Under each rotor of a 133 g toy quadcopter, a cover must enclose the gear, keep the motor up and stand on the ground. From the rotor axis, u runs outward along the arm; z is from the ground. The frame's pod ends at z = 35: a 15.5 mm radius about u = -0.6, tapering to 4.2 mm at u = -23.5. Its tabs, 1.8 mm wide, hang to z = 32.6 at ±48°, 15.7 to 16.65 mm from the pod's centre. It has 1.1 mm pilot holes at u = 15.9, from z = 33.4, and u = -23.5, from z = 27.3. The outer hole is in a 3 mm spigot that hangs below the pod's end to z = 33.4. Inboard of u = -17 a 1 mm arm shell lies between, its underside at z = 26.3. The gear, 24.4 mm across, and its shaft reach down to z = 27.3. The 8.5 mm motor's face is at u = -13.95, z = 33; its 4.7 mm pinion hangs down to z = 27.1. Guards hook on at ±48°. The aircraft may drop 1 m onto one cover. Yearly need: 400,000.

Everything here is symmetrical about the arm, so one ABS moulding serves all four corners, and a single mould design covers the 400,000.

The cup follows the pod's outline with 1.05 mm walls and 2.5° of draft, down to z = 22.5. A hollow foot continues from there to the ground, tapering from about 18 x 11 mm to 10 x 7 mm. Whether it survives the drop has to be tested.

Two ribs rise to z = 32.7, 0.3 mm under the motor's face. They stand 5.8 mm apart and so clear the pinion. They catch the motor if it slips but don't press on it.

Lugs at ±48° do two jobs: their sockets take the frame's tabs with 0.1 mm clearance, and their outsides hold the guards. Two 1.4 x 6 mm screws from below give about 4 mm of thread each. The inboard one also clamps the arm shell against the frame.

CAD program (CadQuery, mm):

```python
"""Pod cover."""

import math
import cadquery as cq

SEAM = 35  # the level joint of all shells
RIB = 0.95
COVER_WALL = 1.05
DRAFT = 1.0
GAP = 0.1  # between mouldings that lie side by side
TROUGH_Z = 26.3
TROUGH_END = -17
POD_R, POD_U, POD_TAIL, POD_TAIL_R = 15.5, -0.6, -23.5, 4.2
CUP_Z, CUP_DRAFT, CUP_EDGE = 22.5, 2.5, 0.9
FOOT_TOP, FOOT_SOLE = (-4.3, 5.3, 10.6, 3), (-2.7, 3.4, 4.7, 2.9)  # inner end, its half width, centre and radius of the outer end
BAND_Z, BAND_PROUD = 31.2, 0.7
LUG_ANGLE, LUG_W, LUG_R = 48, 4, 17.8
TAB_R = (15.7, 16.65)
TAB_W = 1.8
RIM_BOSS_U = 15.9
RIM_BOSS_R = 2.5
RIM_COLLAR_R = 2.8
RIM_BOSS_Z = 21.8
MODULE = 0.3
PINION_TEETH = 13
GEAR_TEETH = 80
CENTRES = MODULE * (PINION_TEETH + GEAR_TEETH) / 2
MOTOR_Z = 33
MOTOR_PLAY = 0.3
SMALL = (1.4, 2.7, 1.16, 1.1, 1.6)
RIM_SEAT, RIM_SPIGOT_Z, TAIL_SEAT, POD_WELL_R = 31.4, 33.4, 25.2, 1.45


def tan(degrees):
    return math.tan(math.radians(degrees))


def teardrop(r, u, tail_r, z, at=POD_U):
    """Two circles on the u axis and their common tangents."""
    sine = (r - tail_r) / (at - u)
    cosine = math.sqrt(1 - sine ** 2)
    head, tail = ([(c - size * sine, side * size * cosine) for side in (-1, 1)] for c, size in ((at, r), (u, tail_r)))
    return (
        cq.Workplane("XY", origin=(0, 0, z))
        .moveTo(*head[0])
        .threePointArc((at + r, 0), head[1])
        .lineTo(*tail[1])
        .threePointArc((u - tail_r, 0), tail[0])
        .close()
        .val()
    )


def peg(x, y, r, z0, z1, angle=DRAFT):
    """A round boss or core pin of radius r at its free end z1, rooted at z0."""
    height = abs(z1 - z0)
    root = r + height * tan(angle)
    place = cq.Vector(x, y, z0), cq.Vector(0, 0, math.copysign(1, z1 - z0))
    if angle:
        return cq.Workplane(obj=cq.Solid.makeCone(root, r, height, *place))
    return cq.Workplane(obj=cq.Solid.makeCylinder(r, height, *place))


def rib(x0, x1, y0, y1, z0, z1, angle=0.5):
    """A rib or pad of the given sizes at its free end z1, rooted at z0."""
    length, width = abs(x1 - x0), abs(y1 - y0)
    growth = 2 * abs(z1 - z0) * tan(angle)
    return (
        cq.Workplane("XY", origin=((x0 + x1) / 2, (y0 + y1) / 2, z1))
        .rect(length, width)
        .workplane(offset=z0 - z1)
        .rect(length + growth, width + growth)
        .loft(ruled=True)
    )


def foot_section(z, t):
    share = z / CUP_Z
    inner, half, centre, r = (a + (b - a) * share for a, b in zip(FOOT_SOLE, FOOT_TOP))
    return (
        cq.Workplane("XY", origin=(0, 0, z))
        .moveTo(centre, r - t)
        .lineTo(inner + t, half - t)
        .lineTo(inner + t, t - half)
        .lineTo(centre, t - r)
        .threePointArc((centre + r - t, 0), (centre, r - t))
        .close()
        .val()
    )


def cup_body(t=0.0):
    inset = t + (SEAM - CUP_Z - t) * tan(CUP_DRAFT)
    top = teardrop(POD_R - t, POD_TAIL, POD_TAIL_R - t, SEAM)
    bottom = teardrop(POD_R - inset, POD_TAIL, POD_TAIL_R - inset, CUP_Z + t)
    foot = cq.Solid.makeLoft([foot_section(z, t) for z in (1.2 * t, CUP_Z + t + 0.3)], True)
    body = (
        cq.Workplane(obj=cq.Solid.makeLoft([bottom, top], True))
        .faces("<Z").edges().fillet(max(CUP_EDGE - t, 0.3))
        .union(cq.Workplane(obj=foot))
    )
    if not t:
        body = body.faces("<Z").edges().fillet(0.6)
    return body


def at_lugs(shape):
    left, right = (
        shape.rotate((0, 0, 0), (0, 0, 1), side * LUG_ANGLE).translate((POD_U, 0, 0)) for side in (1, -1)
    )
    return left.union(right)


def lug_sockets():
    return at_lugs(rib(TAB_R[0] - GAP, TAB_R[1] + GAP, -TAB_W / 2 - GAP, TAB_W / 2 + GAP, SEAM, BAND_Z))


def pod_wells():
    return peg(RIM_BOSS_U, 0, POD_WELL_R, RIM_BOSS_Z - 1, RIM_SEAT, 0.5).union(
        peg(POD_TAIL, 0, POD_WELL_R, CUP_Z - 1, TAIL_SEAT, 0.5)
    )


def trough_room():
    """Where the arm shell lies over the pod cover's tail."""
    return rib(-40, TROUGH_END - GAP / 2, -20, 20, TROUGH_Z, SEAM + 1, -0.5)


def guard_band():
    """The proud sector of the rim between the two lugs."""
    r = POD_R + BAND_PROUD
    height = SEAM - BAND_Z
    sector = cq.Solid.makeCone(
        r - height * tan(DRAFT), r, height, cq.Vector(0, 0, BAND_Z), cq.Vector(0, 0, 1), 2 * LUG_ANGLE
    )
    return cq.Workplane(obj=sector).rotate((0, 0, 0), (0, 0, 1), -LUG_ANGLE).translate((POD_U, 0, 0))


def make_pod_cover():
    """The cup under the gear, with the foot, the guard lugs and two rests for the motor."""
    floor = CUP_Z + COVER_WALL / 2
    fittings = peg(RIM_BOSS_U, 0, RIM_BOSS_R, floor, SEAM, 0.5).union(
        peg(POD_TAIL, 0, POD_TAIL_R, floor, TROUGH_Z, 0)
    )
    for way in (1, -1):
        fittings = fittings.union(
            rib(-CENTRES - 0.2 - COVER_WALL, -CENTRES - 0.2, way * 2.9, way * 12, floor, MOTOR_Z - MOTOR_PLAY)
        )
    fittings = fittings.intersect(cup_body(COVER_WALL / 2))

    cover = (
        cup_body()
        .union(guard_band())
        .union(at_lugs(rib(POD_R - 1, LUG_R, -LUG_W / 2, LUG_W / 2, SEAM, BAND_Z, DRAFT)))
        .union(peg(RIM_BOSS_U, 0, RIM_BOSS_R, SEAM, RIM_BOSS_Z, 0.5))
        .union(peg(RIM_BOSS_U, 0, RIM_COLLAR_R, SEAM, BAND_Z - 0.3))
        .cut(cup_body(COVER_WALL))
        .union(fittings)
        .cut(trough_room())
        .cut(lug_sockets())
        .cut(pod_wells())
        .cut(peg(RIM_BOSS_U, 0, SMALL[3] / 2 + RIB + 1.5 * GAP, SEAM, RIM_SPIGOT_Z, 0))
    )
    for u in (RIM_BOSS_U, POD_TAIL):
        cover = cover.cut(peg(u, 0, SMALL[4] / 2, CUP_Z, SEAM, 0))
    return cover


result = make_pod_cover()
```
